Cables enter a robot's swinging arm through the ring-shaped gap between its motor and a fixed hollow axle. This part turns with the arm and keeps them off both. Distances run along the motor from its mounting face.

- Motor: 100 mm square up to 95 mm, then a round brake of 90 mm up to 147 mm, then an encoder whose sockets, together 49 mm wide, reach 49 mm from the axis on one side: the left, seen from the encoder's end with the M4 threads uppermost.
- Fixed axle: bore 138 mm, from 103 to 138 mm.
- The mounting wall has two M4 threads, 10 mm apart, 60 mm from the axis.
- Cable bundle: 17 mm, flexing with 240 degrees of swing; no sharp edges. Just past the axle it turns outward into the arm.
- The part is slid on from the encoder's end, after the motor is in.
- Only cable forces; warm, dry and dark.
- 400 a year.

The gap between brake and axle is only 24 mm, and the part must combine a collar, a tunnel, a trough and a foot. Printing it in PA12 powder makes that in one piece. At 400 a year, a mould with the slides for this shape would not pay, and nylon is kind to cables.

The tunnel is an oblong slot, 19.4 mm high and about 33 mm wide, so the 17 mm bundle can shift as it flexes. Its outer wall is 1.5 mm and stays 0.8 mm inside the axle. The tunnel runs on to 101 mm, past the axle's end: if it stopped at 109 mm, 6 mm of the axle's bore and its end edge would turn bare against the cables. Both its ends have a 1 mm round inside, because a flare of 0.7 mm would leave a nearly square rim at the mouth.

A collar holds the free end round the brake with 0.3 mm of play. It is open over 54 mm on one side, because the encoder's sockets must pass through it.

Behind the tunnel an open trough runs along the motor's flat side to a 4 mm foot with two M4 holes. Its floor is 1 mm thick and reaches 96 mm, to cover the motor's square edge at 95 mm; a floor that reached only 80 mm would leave that edge bare to the cables. About 16 mm remains on the slant between floor and tunnel, so the bundle has to lie a little flatter there, for which the slot is wide enough. The trough's upper edges have 1 mm rounds too, and the floor's end has 0.5 mm.

CAD program (build123d, mm):

```python
"""Cable guide for the arm's second joint (J2).

The motor's axis is Y. Its mounting face lies at y = 44, and the motor runs from there toward -Y.
The M4 threads are toward +Z, and the encoder's sockets toward -X.
"""

import math
from collections import namedtuple
from build123d import *

LEAD = 0.5  # lead-in chamfer of seats and spigots
PITCH = {3: 0.5, 4: 0.7, 5: 0.8, 6: 1, 8: 1.25, 10: 1.5, 12: 1.75}
TAP_DRILL = {3: 2.5, 4: 3.3, 5: 4.2, 6: 5, 8: 6.8, 10: 8.5, 12: 10.2}
CLEAR = {3: 3.4, 4: 4.5, 5: 5.5, 6: 6.6, 8: 9, 10: 11, 12: 14}


def point(axis, level, a=0, b=0):
    return Vector({"X": (level, a, b), "Y": (a, level, b), "Z": (a, b, level)}[axis[-1]])


def sign(side):
    return -1 if side[0] == "-" else 1


def spot(side, level, a=0, b=0):
    """A place on the face that looks toward side ("-Y"), with its z pointing out of the face."""
    return Location(Plane(point(side, level, a, b), x_dir=(0, 1, 0) if side[1] == "X" else (1, 0, 0), z_dir=point(side, sign(side))))


def ring(pcd, count, start=0, at=(0, 0)):
    turns = [math.radians(start + 360 * k / count) for k in range(count)]
    return [(at[0] + pcd / 2 * math.cos(t), at[1] + pcd / 2 * math.sin(t)) for t in turns]


def grid(first, second):
    return [(a, b) for a in first for b in second]


def both(value, about=0):
    return (about - value, about + value)


def oblong(a0, a1, b0, b1, r):
    return [(a0 + r, b0 + r, r), (a1 - r, b0 + r, r), (a1 - r, b1 - r, r), (a0 + r, b1 - r, r)]


def inset(outline, by):
    return [(a, b, r - by) for a, b, r in outline]


def arcs(outline):
    """Start, middle and end of the string's arc on each circle."""
    def normal(c0, c1):
        return math.atan2(c1[1] - c0[1], c1[0] - c0[0]) - math.acos((c0[2] - c1[2]) / math.dist(c0[:2], c1[:2]))
    for before, (a, b, r), after in zip(outline[-1:] + outline[:-1], outline, outline[1:] + outline[:1]):
        start, end = normal(before, (a, b, r)), normal((a, b, r), after)
        sweep = (end - start) % math.tau - (math.tau if r < 0 else 0)
        yield [(a + r * math.cos(start + f * sweep), b + r * math.sin(start + f * sweep)) for f in (0, 0.5, 1)]


def loop(outline, axis="Z", level=0):
    if len(outline) == 1:
        a, b, r = outline[0]
        return Wire.make_circle(r, Plane(spot("+" + axis[-1], level, a, b)))
    spans, edges = [[point(axis, level, *p) for p in arc] for arc in arcs(outline)], []
    for arc, following in zip(spans, spans[1:] + spans[:1]):
        if (arc[0] - arc[2]).length > 1e-6:
            edges.append(Edge.make_three_point_arc(*arc))
        edges.append(Edge.make_line(arc[2], following[0]))
    return Wire(edges)


def prism(outline, axis, start, end):
    return Solid.extrude(Face(loop(outline, axis, start)), point(axis, end - start))


def rod(d, axis, start, end, at=(0, 0)):
    return prism([(*at, d / 2)], axis, start, end)


def tapered(outline, axis, levels, edges=()):
    """A body through (level, inset) stations; edges are (level, fillet radius)."""
    body = Solid.make_loft([loop(inset(outline, by), axis, level) for level, by in levels], ruled=True)
    way = {"X": Axis.X, "Y": Axis.Y, "Z": Axis.Z}[axis[-1]]
    for level, radius in edges:
        body = body.fillet(radius, body.faces().filter_by(way).filter_by_position(way, level - 0.01, level + 0.01)[0].edges())
    return body


Facing = namedtuple("Facing", "side level outline over band", defaults=(5, 0))  # an open face; band: only a rim so wide is metal
Seat = namedtuple("Seat", "side level outline over band", defaults=(5, 0))  # a sunk face with walls
BackFace = namedtuple("BackFace", "side level d over")  # faced through a bore, from the side that it looks away from
Bore = namedtuple("Bore", "side top depth d cored at lead", defaults=(0, (0, 0), LEAD))  # cored: the diameter as cast
Drilled = namedtuple("Drilled", "side top d at depth")
Reamed = namedtuple("Reamed", "side top d at depth through", defaults=(False,))  # H7
Track = namedtuple("Track", "side top depth radius width half")  # a slot round Z, half degrees to each side of x
Sunk = namedtuple("Sunk", "side level d at over")  # a counterbore or spot face down to level


def tap_hole_depth(cut):
    return cut.depth + (0 if cut.through else 4 * PITCH[cut.m])


def track_loop(cut):
    first, middle, last = (Pos(0, 0, cut.top - cut.depth) * Rot(0, 0, angle) * Pos(cut.radius, 0) for angle in (-cut.half, 0, cut.half))
    h = cut.width / 2
    spans = [[first * Pos(h, 0), middle * Pos(h, 0), last * Pos(h, 0)], [last * Pos(h, 0), last * Pos(0, h), last * Pos(-h, 0)],
             [last * Pos(-h, 0), middle * Pos(-h, 0), first * Pos(-h, 0)], [first * Pos(-h, 0), first * Pos(0, -h), first * Pos(h, 0)]]
    return Wire([Edge.make_three_point_arc(*[place.position for place in span]) for span in spans])


def cutters(cut):
    s, side = sign(cut.side), cut.side
    if isinstance(cut, Track):
        return [Solid.extrude(Face(track_loop(cut)), (0, 0, cut.depth + 1))]
    if isinstance(cut, (Facing, Seat)):
        return [prism(inset(cut.outline, -6 * isinstance(cut, Facing)), side, cut.level, cut.level + s * cut.over)]
    if isinstance(cut, BackFace):
        return [rod(cut.d, side, cut.level, cut.level - s * cut.over)]
    if isinstance(cut, Bore):
        lead = [(cut.top - s * cut.lead, 0), (cut.top, -cut.lead), (cut.top + s * 0.01, -cut.lead)] if cut.lead else [(cut.top + s * 0.01, 0)]
        return [tapered([(*cut.at, cut.d / 2)], side, [(cut.top - s * cut.depth, 0), *lead])]
    if isinstance(cut, Sunk):
        return [rod(cut.d, side, cut.level, cut.level + s * cut.over, at) for at in cut.at]
    if isinstance(cut, Drilled):
        return [rod(cut.d, side, cut.top + s, cut.top - s * cut.depth, at) for at in cut.at]
    if isinstance(cut, Reamed):
        pilots = [rod(cut.d - 0.2, side, cut.top - s * cut.depth, cut.top - s * (cut.depth + 1), at) for at in cut.at if not cut.through]
        return cutters(Drilled(*cut[:5])) + pilots
    holes = [rod(cut.m, side, cut.top + s, cut.top - s * cut.depth, at) for at in cut.at]
    return holes + [rod(TAP_DRILL[cut.m], side, cut.top - s * cut.depth, cut.top - s * tap_hole_depth(cut), at) for at in cut.at if not cut.through]


def machine(cuts):
    """Cuts faces, seats, bores and holes into the part that is being built."""
    for cut in cuts:
        add(cutters(cut), mode=Mode.SUBTRACT)


Motor = namedtuple("Motor", "name frame pilot pcd m flange stator brake encoder brake_d encoder_d shaft shaft_l key grams")
MOTOR_1500 = Motor("AC servo motor 1.5 kW 200 V, 4.8 N m, with short shaft, oil seal, 24 V brake, thermal protector and absolute encoder", 100, 95, 115, 8, 10, 95, 52, 28, 90, 70, 16, 28, 5, 6000)
Reducer = namedtuple("Reducer", "name ratio od flange bolts body depth out_z out_d proud out_bolts dowels shaft bore end end_bolts grams")
J2_UNIT = Reducer("sealed cycloidal reducer 60N with grease inlet and outlet, 161 to 1, 600 N m", 161, 186, 14, (170, 12, 8, 15), 150, 30, 38, 140, 8,
                  (120, 8, 10, 22.5), (120, 1, 10, 0), 30, 0, (30, 52), None, (3400, 5600, 400))
J2_FLANGE_Y = 92
J2_OUT_Y = J2_FLANGE_Y + J2_UNIT.flange - J2_UNIT.out_z
J2_MOTOR_Y = J2_OUT_Y - 24
GUIDE_SCREWS = grid(both(5), [60])
GUIDE_WAY = [(x, z, 9.7) for angle in both(7, 90) for x, z in ring(114, 1, angle)]
GUIDE_MOUTH, GUIDE_END, GUIDE_WALL, GUIDE_FOOT, GUIDE_PLAY = -95, -57, 1.5, 4, 0.3
GUIDE_EDGE, GUIDE_ROUND = J2_MOTOR_Y - MOTOR_1500.stator - 1, 1  # the trough's floor reaches 1 mm past the motor's square edge

brake, floor, inside = MOTOR_1500.brake_d + 2 * GUIDE_PLAY, MOTOR_1500.frame / 2 + GUIDE_PLAY, GUIDE_WAY[0][0] + GUIDE_WAY[0][2]
half = inside + GUIDE_ROUND + 0.2  # of the trough's width; leaves room for the round at the tunnel's end
trough_side = [(half, floor + 1, 0), (half + GUIDE_ROUND, floor + 14 - GUIDE_ROUND, -GUIDE_ROUND), (half + 5, floor + 14, 0), (half + 5, floor + 20, 0)]  # rounds the upper edge
with BuildPart() as guide:
    add(rod(brake + 5, "Y", GUIDE_MOUTH, GUIDE_END))  # collar
    add(prism(oblong(-brake, 0, *both(27), 0), "Y", GUIDE_MOUTH, GUIDE_END), mode=Mode.SUBTRACT)  # open where it passes the motor's sockets
    add(prism(inset(GUIDE_WAY, -GUIDE_WALL), "Y", GUIDE_MOUTH, GUIDE_END))
    add(prism(oblong(*both(inside + 3.5), floor, floor + 14, 2), "Y", GUIDE_MOUTH, J2_MOTOR_Y))  # channel, with the foot at its end
    add(prism([*trough_side, *[(-x, z, r) for x, z, r in trough_side[::-1]]], "Y", GUIDE_END, J2_MOTOR_Y - GUIDE_FOOT), mode=Mode.SUBTRACT)
    add(prism(oblong(*both(half), floor - 1, floor + 5, 0), "Y", GUIDE_END, GUIDE_EDGE), mode=Mode.SUBTRACT)  # the floor stops short of the tunnel
    add(prism(GUIDE_WAY, "Y", GUIDE_MOUTH, GUIDE_END), mode=Mode.SUBTRACT)
    add(rod(brake, "Y", GUIDE_MOUTH, GUIDE_END), mode=Mode.SUBTRACT)
    machine([Drilled("+Y", J2_MOTOR_Y, CLEAR[4], GUIDE_SCREWS, GUIDE_FOOT)])
    for level in (GUIDE_MOUTH, GUIDE_END):  # rounds inside both ends of the tunnel
        rim = guide.faces().filter_by(Axis.Y).filter_by_position(Axis.Y, level - 0.01, level + 0.01)[0]
        fillet(rim.inner_wires()[0].edges(), GUIDE_ROUND)
    fillet(guide.edges().filter_by(Axis.X).filter_by_position(Axis.Y, GUIDE_EDGE - 0.01, GUIDE_EDGE + 0.01).sort_by(Axis.Z)[-1], GUIDE_ROUND / 2)  # the floor's end

result = guide.part
```
